Design the body that joins motor, bearings and brake to a reducer in a robot's wrist drive. Datum: the face where the reducer's 80 mm flange seats, z positive toward the reducer.

- Reducer body: 62 mm diameter, reaches to z −3.
- Bearing shield: 52 mm diameter, z −3.2 to −7.8.
- Stator: 50 mm diameter, z −9.5 to −17.5, with coils 4 mm beyond each end; the air gap to the rotor is 0.6 mm.
- Rear bearing: 26 mm outside, z −21.5 to −26.5, pushed forward by a wave washer 1.4 mm high.
- Brake: front face at z −29, three M2 on 36 mm.

The whole slides into a 56 mm bore, up to z −6, and eight M3 screws on 72 mm pass through into the arm. The motor's 2.5 mm lead bundle has to get out within that bore. The unit must hold together on the bench. Peak output torque is 37 N m. Three per arm, 300 a year.

With a 0.6 mm air gap, stator and bearings must share one axis. So this is a turned part in 6061-T6, with all its seats bored in one chucking: 62 mm for the reducer, 52 for the shield, 50.05 for the bonded stator and 26 for the rear bearing. The bores step down toward the back, so everything inside goes in from the front.

The 56 mm outside is the pilot in the arm. It leaves a wall of 3 mm round the stator and 2 mm round the shield. A flange 6 mm thick is clamped between reducer and arm by the eight screws; two tapped holes on the same circle take screws that hold the unit shut on the bench, and a dowel clocks it.

The rear wall is 6.5 mm thick, enough thread for the brake's M2 screws, and a lip in it backs the wave washer. Its last 3 mm are turned down to 44 mm. There the motor's leads come out through a 4 mm hole at radius 24.4, inside the pilot's diameter.

The model, in CadQuery:

```python
"""Small motor housing."""

import math
import cadquery as cq

flange_d, pcd, n, m = 80, 72, 8, 3  # reducer
body_d, depth = 62, 3
motor_d, stack, stack_z, coil, rim, lead_d = 50, 8, -9.5, 4, 1.6, 4  # motor
case_d, case_flange, floor, wall_z, case_end, boss_d = 56, 6, -22.5, -21.5, -29, 44  # motor housing
bearing, washer = (17, 26, 5), (21.4, 25.6, 0.3, 1.4)
brake_pcd, brake_m = 36, 2
shield_d, shield_back = 52, -7.8
SLIP = 0.03
BOND = 0.05
GRIP = 0.02
BEARING_FIT = 0.01
LEAD_IN = 0.5
BRAKE_ANGLES = (0, 120, 240)
LEAD_ANGLE, LEAD_R = 270, 24.4  # where the motor's leads leave its housing: they go out at the back, inside the diameter of its pilot
PIN_ANGLE = 90
HOLD_ANGLES = (0, 180)
CLEAR = {2: 2.4, 3: 3.4, 4: 4.5, 5: 5.5, 8: 9}  # clearance holes


def polar(r, angle):
    return r * math.cos(math.radians(angle)), r * math.sin(math.radians(angle))


def circle_of(pcd, angles):
    """Places on a bolt circle: at the given angles, or so many, half a pitch off the x axis."""
    if isinstance(angles, int):
        angles = [(k + 0.5) * 360 / angles for k in range(angles)]
    return [polar(pcd / 2, a) for a in angles]


def outline(points):
    """Corners (r, z); a third number chamfers that corner."""
    out = []
    for before, (r, z, *c), after in zip(points[-1:] + points, points, points[1:] + points[:1]):
        for other in (before, after) if c else ():
            step = c[0] / math.dist((r, z), other[:2])
            out.append((r + (other[0] - r) * step, z + (other[1] - z) * step))
        out += [] if c else [(r, z)]
    return out


# Heights of the stack behind the motor
washer_seat = wall_z - bearing[2] - washer[3]
lead = stack_z - stack - coil / 2 - 0.3

pilot, stator, seat = body_d / 2 + SLIP / 2, motor_d / 2 + BOND / 2, (bearing[1] + BEARING_FIT) / 2
shoulder, lip = motor_d / 2 - rim + 0.9, washer[0] / 2

housing_section = [
    (pilot, 0, LEAD_IN),
    (flange_d / 2, 0, LEAD_IN),
    (flange_d / 2, -case_flange, 0.3),
    (case_d / 2, -case_flange),
    (case_d / 2, case_end + 3, 0.5),
    (boss_d / 2, case_end + 3),
    (boss_d / 2, case_end, LEAD_IN),
    (lip, case_end),
    (lip, washer_seat),
    (seat, washer_seat),
    (seat, floor, 0.3),
    (shoulder, floor),
    (shoulder, stack_z - stack),
    (stator, stack_z - stack),
    (stator, shield_back, 0.2),
    (shield_d / 2, shield_back),
    (shield_d / 2, -depth - 0.5, 0.3),
    (pilot, -depth - 0.5),
]

housing = (
    cq.Workplane("XZ")
    .polyline(outline(housing_section))
    .close()
    .revolve(360, (0, 0, 0), (0, 1, 0))
)

# Flange: screws, holding screws and pin
flange = cq.Workplane("XY")
housing = (
    housing.copyWorkplane(flange)
    .pushPoints(circle_of(pcd, n))
    .circle(CLEAR[m] / 2)
    .cutBlind(-case_flange)
    .copyWorkplane(flange)
    .pushPoints(circle_of(pcd, HOLD_ANGLES))
    .circle(3 / 2)
    .cutBlind(-case_flange)
    .copyWorkplane(flange)
    .pushPoints([polar(pcd / 2, PIN_ANGLE)])
    .circle((m - GRIP) / 2)
    .cutBlind(-case_flange)
)

# Back: brake screws and the motor's leads
back = cq.Workplane("XY", origin=(0, 0, case_end))
housing = (
    housing.copyWorkplane(back)
    .pushPoints(circle_of(brake_pcd, BRAKE_ANGLES))
    .circle(brake_m / 2)
    .cutBlind(floor - case_end)
    .copyWorkplane(back)
    .pushPoints([polar(LEAD_R, LEAD_ANGLE)])
    .circle(lead_d / 2)
    .cutBlind(lead + 1 - case_end)
)

result = housing
```
